When a hip exoskeleton pushes the leg, its frame pushes back on the waist belt. This stiffener spreads that load, up to 240 N, into the belt's cloth beside the hip, so that the cloth's screw holes carry nothing.

Measure from the middle of the belt's height, midway between the two upper posts. Three posts with M3 threads come through the belt and end flush with its squeezed inner face: two at 34.5 up, 10 ahead and 10 behind, and one at 11 up, 10 behind. The other hip has the mirror image. The belt is flat to within 0.1 mm from 19 ahead to 22 behind, and 81 high between its bindings. A removable 5 mm liner lies over the stiffener, against the wearer, so nothing may stand proud on that side. Sweat gets through. We need 6,000 a year, 3,000 for each hip.

A flat piece with a few holes is laser cut: no tool to pay for, and 2 mm of 5052 resists sweat, more so once anodised.

It is 34 by 78 mm, which fills most of the belt's flat area. A window 18 by 34 in the lower half saves weight where there are no posts, and leaves 8 mm at its sides and below it. The remaining face is 34 × 78 - 18 × 34 = 2,040 mm². Bonded all over to the cloth, it carries 240 N at 0.12 MPa.

The posts need three holes, but I cut four, at 10 mm either side of the centre line and 11 and 34.5 up. The pattern is then symmetrical, and one plate serves both hips with its countersinks always toward the wearer. The M3 heads sink into those countersinks, so the liner lies flat. All corners have a 6 mm radius, so that they don't cut into cloth or liner.

The model, in CadQuery:

```python
"""Hip plate."""

import cadquery as cq

CLEAR = {3: 3.4}  # ISO 273
SINK = {3: 6.72}  # ISO 10642 heads
HIP_Z = 360
BELT_SCREWS = [(-30, 86), (-10, 86), (-10, 62.5)]
BELT_Z = HIP_Z + 51.5
BELT_PLATE_T = 2
BELT_PLATE_H = 78
HIP_PLATE_X = (-37, -3)

HIP_PLATE_MIDDLE, STIFFENER_CORNER = sum(HIP_PLATE_X) / 2, 6
STIFFENERS = {"hip_plate": dict(wide=HIP_PLATE_X[1] - HIP_PLATE_X[0], window=(18, 34, -14), screws=sorted({(way * (x - HIP_PLATE_MIDDLE), y + HIP_Z - BELT_Z) for x, y in BELT_SCREWS for way in (-1, 1)}))}


def stiffener(wide, window, screws):
    """window: width, height, and the height of its middle."""
    opening = (
        cq.Workplane("XY")
        .center(0, window[2])
        .rect(*window[:2])
        .extrude(BELT_PLATE_T)
        .edges("|Z")
        .fillet(STIFFENER_CORNER)
    )
    return (
        cq.Workplane("XY")
        .rect(wide, BELT_PLATE_H)
        .extrude(BELT_PLATE_T)
        .edges("|Z")
        .fillet(STIFFENER_CORNER)
        .cut(opening)
        .faces(">Z")
        .workplane(origin=(0, 0, BELT_PLATE_T))
        .pushPoints(screws)
        .cskHole(CLEAR[3], SINK[3], 90)
    )


result = stiffener(**STIFFENERS["hip_plate"])
```
